Tools of up to 210 kg are bolted to a robot's last axis through this piece. Its front is the datum and follows ISO 9409-1-125-6-M10: six M10 threads on a 125 mm circle, a 10 mm dowel hole on the same circle midway between two of them, an 80 mm recess and a 160 mm rim. Behind, the reducer's turning output lies 18 mm back, with a 132 mm pilot and twelve M8 threads, 14 mm deep, on a 112 mm circle, the first 15° from the dowel. Its middle is an open 34 mm bore, in which the greased input shaft turns and ends 2 mm behind the face; this piece has to close it. The reducer's fixed case begins 3 mm behind the same face. Torque peaks at 1.6 kN m, tools are changed often, and spatter falls on it; 300 a year.

The threads see frequent tool changes, so I make the flange of C45 steel, turned and then blackened.

Two screw circles have to share 18 mm of thickness. The M8 heads are sunk 9 mm, which keeps them below the tool face and leaves 9 mm under them. Set 15° from the M10 threads and the dowel, the counterbores leave about 4 mm of metal between. Twelve class 12.9 screws hold 12 × 30 kN × 0.15 × 56 mm = 3.0 kN m by friction, nearly twice the peak, so no pins are needed.

At the back a 2 mm lip fits round the reducer's 132 mm pilot and centres the flange. It stays 1 mm clear of the fixed case. The front recess is 8 mm deep and has a closed floor 10 mm thick. A 40 mm hole through the middle would save only 0.1 kg, and it would lie over the reducer's open 34 mm bore: grease could creep out, and spatter could drop in whenever the tool is off. A bead of liquid sealant inside the M8 circle seals the joint.

The part in FreeCAD (millimetres):

```python
"""Tool flange."""

import math
import FreeCAD as App
import Part
from FreeCAD import Vector

HAND_LENGTH = 215
CLEAR = {8: 9}
SINK = {8: 15}
DRILL_POINT = 140
DOWN = Vector(0, 0, -1)


def polar(r, angle):
    return r * math.cos(math.radians(angle)), r * math.sin(math.radians(angle))


def ring(r, count, start=0):
    return [polar(r, start + 360 * k / count) for k in range(count)]


def drilled(point, d, depth):
    """A cylinder that goes down from z = 0."""
    return Part.makeCylinder(d / 2, depth, Vector(*point, 0), DOWN)


def passing(points, size, deep, sunk):
    return [drilled(p, *hole) for p in points for hole in ((CLEAR[size], deep + 1), (SINK[size], sunk))]


def tapped_through(points, size, wall):
    return [drilled(p, size, wall + 1) for p in points]


def reamed(point, d, deep):
    core = (d - 0.2) / 2
    tip = core / math.tan(math.radians(DRILL_POINT / 2))
    return [
        drilled(point, d, deep),
        drilled(point, 2 * core, deep + 1),
        Part.makeCone(core, 0, tip, Vector(*point, -deep - 1), DOWN),
    ]


CARRIER = 66  # radius
CARRIER_POINTS = ring(56, 12, 15)
REDUCER_FLANGE = 49
HAND_FRONT = 138
COVER_T = 10
A6_FACE = HAND_FRONT + COVER_T + REDUCER_FLANGE
FLANGE_T = HAND_LENGTH - A6_FACE
TOOL_POINTS, TOOL_DOWEL, TOOL_RIM, TOOL_RECESS = ring(62.5, 6, 30), (62.5, 0), 160, 80
EDGE = 0.5

# the solid middle closes the reducer's bore
bottom = -FLANGE_T - 2
flange = Part.makeCylinder(TOOL_RIM / 2, FLANGE_T + 2, Vector(0, 0, bottom))
flange = flange.cut(Part.makeCylinder(CARRIER, 2, Vector(0, 0, bottom)))
flange = flange.cut(Part.makeCylinder(TOOL_RECESS / 2, 8, Vector(0, 0, -8)))

# the rim and the mouths of both recesses
ends = [e for e in flange.Edges if min(abs(e.CenterOfMass.z), abs(e.CenterOfMass.z - bottom)) < 0.001]
flange = flange.makeChamfer(EDGE, ends)

holes = passing(CARRIER_POINTS, 8, FLANGE_T, sunk=9)
holes += tapped_through(TOOL_POINTS, 10, FLANGE_T + 2)
holes += reamed(TOOL_DOWEL, 10, 11)

result = flange.cut(holes)
Part.show(result)
```
